- Lid of a dry motor dome in a pool robot. The pump motor hangs below it, and pumped pool water flows over it.
- Everything is centred on the motor's vertical axis.
- The dome's top is flat plastic, 70 mm across, with a 43.4 mm opening. Round that lies an O-ring, 48 × 2 mm, in a groove. Six bosses for 2.9 mm screws stand on a 62 mm circle.
- Motor: 42 mm across, 0.64 kg, four M3 holes on a 30 mm circle. It gives off 6.5 W, which should go into the water. Its four M3 screws go in from above, each with an O-ring under its head.
- A stainless seal housing, 20 mm outside, rises from the middle and must be joined to this part watertight.
- Depth 3 m, so 30 kPa from above. Chlorine and salt.
- Space: 76 mm across. 50,000 a year.

Heat decides the material. It comes in through the motor's 42 mm face. Plastic 3.5 mm thick over this area would cost about 80 K at 6.5 W. Stainless steel 1.5 mm thick costs about 0.5 K through its thickness, so what remains is the contact with the motor and the spread sideways. Grade 316 is for the salt and chlorine, and it can be welded to the seal housing.

The part is a flat disc of 70 mm, pierced and blanked in two stations. A 20.06 mm hole takes the housing with just enough play to weld. Four 3.4 mm holes hold the motor, and six of 3.2 mm hold the plate to the dome. The six lie outside the dome's O-ring, but the four lie inside it with water over them, so they need the sealing screws: plain ones would let water into the dome.

Water presses it down with about 59 N inside the O-ring, onto the seal and not off it. As a plain disc over the 43.4 mm opening it sees about 8 MPa, so 1.5 mm is stiff enough to keep the ring evenly squeezed. It is passivated after welding.

The model, in build123d:

```python
"""Pump plate. It shuts the dome: the motor hangs under it, and the water that the pump draws runs over it and takes the motor's heat."""

from math import cos, radians, sin
from build123d import *

SUB = Mode.SUBTRACT
SMALL_CLEAR = 3.2
M3_CLEAR = 3.4


def polar(r, angle, at=(0, 0)):
    return at[0] + r * cos(radians(angle)), at[1] + r * sin(radians(angle))


PUMP_PCD = 30
PUMP_GLAND = 20
PLATE_R, PLATE_THICK, PLATE_BORE, PLATE_SCREWS = 35, 1.5, PUMP_GLAND + 0.06, [polar(31, 60 * k) for k in range(6)]

with BuildPart() as plate:
    with BuildSketch():
        Circle(PLATE_R)
        Circle(PLATE_BORE / 2, mode=SUB)
        with PolarLocations(PUMP_PCD / 2, 4, 45):
            Circle(M3_CLEAR / 2, mode=SUB)
        with Locations(*PLATE_SCREWS):
            Circle(SMALL_CLEAR / 2, mode=SUB)
    extrude(amount=PLATE_THICK)

result = plate.part
```
